The flat body of a cargo drone holds a power board and regulators between two plates. One side needs a closing panel that keeps fingers and grass out and lets warm air through.

Measured from the middle of the panel:
- The plates are 2 mm thick with 42 mm between them.
- Each plate has two slots, 21.1 × 1.7 mm with round ends, centred 36 mm to either side.
- Arm fittings leave 145 mm of length.
- A 6 mm post stands upright behind the middle, its axis 5 mm behind the panel's mid-plane.
- The plates are screwed together over the panel, which carries no flight load.
- Open area for air: at least 900 mm².
- Openings no wider than 6 mm.
- 300 a year.

The panel only has to stay in place and breathe, so I rout it from 1.5 mm phenolic laminate. It is light, doesn't conduct and needs no tool of its own.

Four tabs, 20 mm long, enter the plates' slots and end flush with their outer faces. The plates trap them, so no screws are needed. The body of the panel is 143 × 41.9 mm, which leaves 0.1 mm of height so that it can't hold the plates apart. A round cutter would leave a radius beside each tab; small reliefs there let the long edges seat.

Eight upright slots of 28 × 5 mm give 8 × 135 = 1,080 mm². At 12 mm pitch, 7 mm webs remain between them. The even number puts a web, not a slot, in front of the post. About 7 mm of laminate stays above and below the slots.

The part in build123d (millimetres):

```python
"""Vent panel."""

from build123d import *

BLOCK_TOP = 20
BLOCK_BOTTOM = -22
TOP_T = 2
PANEL_T = 1.5
BODY_H = BLOCK_TOP - BLOCK_BOTTOM
PANEL_L = 143
TAB_X = 36
TAB_L = 20
VENTS, VENT_PITCH, VENT_SIZE = 8, 12, (28, 5)


def make_side_panel():
    with BuildPart() as p:
        with BuildSketch():
            RectangleRounded(PANEL_L, BODY_H - 0.1, 1)
            with Locations((-TAB_X, 0), (TAB_X, 0)):
                Rectangle(TAB_L, BODY_H + 2 * TOP_T)
                with GridLocations(TAB_L + 2, BODY_H - 0.1, 2, 2):     # reliefs, so that the edge seats on the plate
                    Circle(1, mode=Mode.SUBTRACT)
        extrude(amount=PANEL_T)
    return p.part


with BuildPart() as p:
    add(make_side_panel())
    with BuildSketch():
        with GridLocations(VENT_PITCH, 0, VENTS, 1):
            SlotOverall(*VENT_SIZE, rotation=90)
    extrude(amount=PANEL_T, mode=Mode.SUBTRACT)

result = p.part
```
